Where a robot arm's cable harness leaves the top of its upright steel tube, it rubs on the rim. Please design a guard for that mouth.

The tube stands still. It has a 58 mm bore and is 65 mm outside, and its inner edge is broken by only 0.5 mm. The harness is 20 mm across, in a greased sleeve. It leans over to a clamp 132 mm above the tube's top face and 44 mm off its axis. The clamp swings ±170° round the tube at about 170°/s, so the harness can wipe nearly all round the mouth.

The arm's roof turns with the clamp. It lies 1 mm below the tube's top face and has a 68 mm hole round the tube; keep splashes off that gap. A shelf on the roof turns too, and leaves a circle of 85 mm free. The harness is drawn up through the guard in assembly, so keep the passage wide. Temperatures run from 0 to 45 °C. Quantity: 400 a year.

Acetal slides well against a cable sleeve and is softer than the steel rim. The guard is round throughout, so it is turned from tube, and 400 a year need no mould.

A 7 mm radius at the mouth replaces the tube's edge, all the way round because the harness wipes nearly all of it. The head is 9 mm high to make room for that radius. At 72 mm across, it rests on the tube's end and reaches 2 mm past the edge of the roof's hole, so drips don't fall straight into the gap. It also stays inside the shelf's 85 mm circle.

A spigot 12 mm long holds the guard in the tube. It is 58.3 mm across, a press fit of 0.3 mm. Cooling from 20 to 0 °C takes about 98 × 10⁻⁶ × 58 × 20 = 0.114 mm of that. A fit of only 0.1 mm would leave the spigot about 0.014 mm loose at 0 °C, and the harness could work it out; 0.3 mm leaves about 0.19 mm of press at 0 °C. Creep will relax it further, which is to be tested. The 53 mm bore leaves the spigot a wall of about 2.65 mm and keeps the passage wide. Its lower edge is rounded by 1 mm, so the harness doesn't catch as it is drawn up.

The part in CadQuery (millimetres):

```python
"""Cable guard."""

import cadquery as cq

LEAD_IN = 1
EDGE_BREAK = 0.5
J1_TUBE_BORE = 58

# the harness glides on it where it leaves the tube
GUARD_OUTSIDE = 72
GUARD_HIGH = 9
GUARD_BORE = 53
GUARD_MOUTH = 7
GUARD_SPIGOT = 12
GUARD_TIGHT = 0.3  # cooling to 0 °C takes 0.114 of it
GUARD_ROUND = 1

bore, spigot, outside = GUARD_BORE / 2, (J1_TUBE_BORE + GUARD_TIGHT) / 2, GUARD_OUTSIDE / 2

result = (
    cq.Workplane("XZ")
    .moveTo(bore + GUARD_ROUND, -GUARD_SPIGOT)
    .lineTo(spigot - EDGE_BREAK, -GUARD_SPIGOT)
    .lineTo(spigot, LEAD_IN - GUARD_SPIGOT)
    .lineTo(spigot, 0)
    .lineTo(outside, 0)
    .lineTo(outside, GUARD_HIGH - GUARD_ROUND)
    .tangentArcPoint((-GUARD_ROUND, GUARD_ROUND))
    .lineTo(bore + GUARD_MOUTH, GUARD_HIGH)
    .tangentArcPoint((-GUARD_MOUTH, -GUARD_MOUTH))
    .lineTo(bore, GUARD_ROUND - GUARD_SPIGOT)
    .tangentArcPoint((GUARD_ROUND, -GUARD_ROUND))
    .close()
    .revolve(360, (0, 0, 0), (0, 1, 0))
)
```
